What keeps a strut's eye from sliding off its stud? That's this part. The arm's actuator and its gas spring each hang on a fixed 20 mm stud at the turret.

Measured from the stud's outer end face: the eye's flat side lies 0.3 mm inboard, and the actuator's eye has a bush 23 mm across. The stud has an M8 thread, 15 mm deep, in its end. The actuator's gearbox swings with its eye: its flat end passes 24 mm from the stud's axis, and it reaches 54 mm further out than the stud. The eye must stay free to swing. The strut pulls square to the stud, so only stray side thrust reaches this part. Cables move about nearby, and the M8 cap screw's head, 13 mm across and 8 high, must not stand out where they can catch. Outdoor use in rain and hose spray. Forty a year, and nothing limits the room outward.

With so little load, aluminium does: 6061 bar, turned in one go.

The inner end is a 30 mm face that clamps on the end of the stud. It overlaps the eye's 23 mm bush all round, and because the stud stands 0.3 mm proud, the eye keeps that much play and swings freely.

After 2.5 mm the cap widens to a 46 mm rim, which stays clear of the eye, and 1 mm clear of the gearbox's end. It can't be made much wider. Its outer edge has a 4 mm bevel, so a cable slides over it.

The screw's head sits in a 16 mm recess, 8 mm deep, and ends flush with the outer face at 15 mm. Below it a 7 mm floor with a 9 mm hole takes the clamping. An M8 × 20 screw then has 13 mm in the stud's 15 mm thread.

The part in CadQuery (millimetres):

```python
"""Anchor cap."""

import cadquery as cq

# half section (r, z), revolved about Z
result = (
    cq.Workplane("XZ")
    .polyline([(4.5, 0), (15, 0), (15, 2.5), (23, 2.5), (23, 11), (19, 15), (8, 15), (8, 7), (4.5, 7)])
    .close()
    .revolve(360, (0, 0, 0), (0, 1, 0))
)
```
